Each front castor of a 400 kg shelf-carrying robot hangs under a horizontal plate, which rests on two upright 6 mm steel walls that meet at a right angle. From the outer corner of those walls, x runs along one and y along the other.

The castor's centre is at (62, 63), with four M6 screws at ±32 in x and ±24 in y. It swivels all round, and its wheel stands 20 mm off that centre. It pushes up with 1.7 kN in a hard stop, and briefly with up to 2.5 kN when it alone stands on a floor step. On top stand two M4 posts at (71, 63) and (141, 63), two small electrical units with M4 screws at (106, 9), (106, 95) and (21, 17), (21, 87), and the end of a wiring duct with one at (10, 128). The robot's skin limits the plate to x = 160 and, at the corner, to a 90 mm radius about (70, 53). Dry indoor use; 800 a year.

The plate is held along two edges only, so bending at the walls sets its thickness. If one wall took the whole load, with the wheel turned away from it, the moment would be 2.5 kN × (56 + 20) mm = 190 N m. Over 120 mm of 8 mm plate that gives 148 MPa, less than two thirds of the yield of S235. The same 8 mm gives the M6 castor screws at least seven turns of thread, so no nuts are needed on top, where the electrical units sit.

It is laser-cut flat and welded along both walls. The fillets lie under the plate and must leave 20 mm free at the screw hole at (106, 9), which starts little more than 1 mm from the wall. Along the other wall they must stop 10 mm short of the duct's screw hole at (10, 128), which starts little more than 2 mm from that wall's face. The threads are tapped after welding, clear of heat and spatter.

The outline follows what it carries. Its outer corner is cut back in two steps with radii of 50 and 20 mm, which keeps it inside the skin's curve. A narrow lobe reaches out to y = 137 at the inner edge, just far enough to hold the duct's screw.

CAD program (FreeCAD, mm):

```python
"""Front castor plate. The outer corner of the walls lies at x = 100, y = 163."""

import FreeCAD as App
import Part
from FreeCAD import Vector

BASE_T = 8
WALL_T = 6
BAY_Y = 166
BAY_END = 290
BAY_OUT = 245
CASTOR_X = 162
CASTOR_Y = 226
CASTOR_HOLES = (32, 24)
CASTOR_WELL = 112
BAY_IN = CASTOR_X - CASTOR_WELL / 2 - WALL_T
BAY_UNIT = (206, 215)
BAY_SMALL = (121, 215)
DUCT_X = 120
DUCT_Y = 291
SIDES = (1, -1)


def corners(a, b, x=0, y=0):
    return [(x + a, y + b), (x - a, y + b), (x - a, y - b), (x + a, y - b)]


def prism(points, height):
    """A polygon, extruded up from z = 0; a point's third number rounds that corner."""
    outline = [Vector(p[0], p[1], 0) for p in points]
    solid = Part.Face(Part.makePolygon(outline + outline[:1])).extrude(Vector(0, 0, height))
    for x, y, r in [p for p in points if len(p) > 2]:
        middle = Vector(x, y, height / 2)
        solid = solid.makeFillet(r, [e for e in solid.Edges if e.CenterOfMass.distanceToPoint(middle) < 0.01])
    return solid


WALL_END = BAY_Y - WALL_T / 2
BAY_PITCH, SMALL_PITCH = 43, 35
POSTS = [(171, 226), (241, 226)]
DUCT_SCREW = (DUCT_X - 10, DUCT_Y)
BAY_HOLES = [(x, y + s * pitch) for (x, y), pitch in ((BAY_UNIT, BAY_PITCH), (BAY_SMALL, SMALL_PITCH)) for s in SIDES]
CASTOR_TAPS = {6: corners(*CASTOR_HOLES, CASTOR_X, CASTOR_Y), 4: [*POSTS, *BAY_HOLES, DUCT_SCREW]}

inner, lobe = BAY_IN, DUCT_Y + 9
plate = prism([
    (inner, WALL_END),
    (BAY_OUT + 2, WALL_END),
    (BAY_OUT + 2, 241, 50),
    (203, BAY_END, 20),
    (DUCT_X + 14, BAY_END, 8),
    (DUCT_X + 4, lobe, 8),
    (inner, lobe),
], BASE_T)
holes = [Part.makeCylinder(d / 2, BASE_T + 2, Vector(x, y, -1)) for d, points in CASTOR_TAPS.items() for x, y in points]

result = plate.cut(holes)
Part.show(result)
```
